The electronics housing of a crop-spraying drone breathes through a hole in its tail wall, closed inside by a thin membrane. This cover shields the hole from a washing hose and still lets air through.

- Datum: the centre of the 8 mm breather hole. The wall is 2 mm thick and flat for 45 mm to either side.
- Two 3.2 mm holes in the wall, 30 mm left and right of the datum, locate the cover.
- The housing's seam lies 19 mm above the datum, and the edge of a tray 14 mm below it.
- No load but the water jet and handling.
- Sun, farm chemicals and mud.
- 500 a year.

Between seam and tray there is room for a plate 24 mm high; it is 78 mm wide and 2 mm thick. It is moulded in ASA, which keeps its strength in the sun, and parts at its flat back.

Air enters from below, through the 2 mm gap between plate and tray and a groove in the plate's back. The groove is 8 mm wide and 1 mm deep, runs from the top of the hole down to the plate's lower edge, and is kept free of glue. The plate is closed over the whole hole, so a straight jet strikes plastic instead of the membrane. An upright slot over the breather would be plainer, but even one only 2.4 mm wide bares about 19 of the hole's 50 mm², and there the jet strikes the membrane at full speed. Ten ribs, 2.2 mm wide and 2.5 mm high, stand at 8 mm pitch. The two middle ones stand over the groove's long edges and stiffen the 1 mm of plate that is left between them.

Two 3 mm pegs on the back enter the wall's holes and set position and angle while the glue cures. They are 3 mm long and pass right through the 2 mm wall. Ribs, edges, groove and pegs are all drafted along one pull, so the mould needs no slides.

CAD program (CadQuery, mm):

```python
"""Rear grille. The origin is the breather hole's centre on the wall's outer face; y points up the wall and z out of it."""

import cadquery as cq

DRAFT = 2  # degrees, on the plate's edges and the groove
GRILLE_W = 78
GRILLE_H = 24
GRILLE_PEG = 30
BREATHER_D = 8  # the hole in the wall; the groove is as wide

outline = cq.Sketch().rect(GRILLE_W, GRILLE_H).vertices().fillet(2)
plate = cq.Workplane("XY").placeSketch(outline).extrude(2, taper=DRAFT)

ribs = (
    cq.Workplane("XY", origin=(0, 0, 2))
    .rarray(8, 1, 10, 1)
    .rect(2.2, GRILLE_H - 2)
    .extrude(2.5, taper=5)
)

# breather groove in the back, from the top of the hole out through the lower edge
groove = (
    cq.Workplane("XY")
    .center(0, BREATHER_D / 2 - GRILLE_H / 2)
    .rect(BREATHER_D, GRILLE_H)
    .extrude(1, taper=DRAFT)
)

# Drafted posts that are 3 across at the tip and widen toward the plate
pegs = (
    cq.Workplane("XY", origin=(0, 0, -3))
    .pushPoints([(-GRILLE_PEG, 0), (GRILLE_PEG, 0)])
    .circle(3 / 2)
    .extrude(3, taper=-1)
)

result = plate.union(ribs).cut(groove).union(pegs)
```
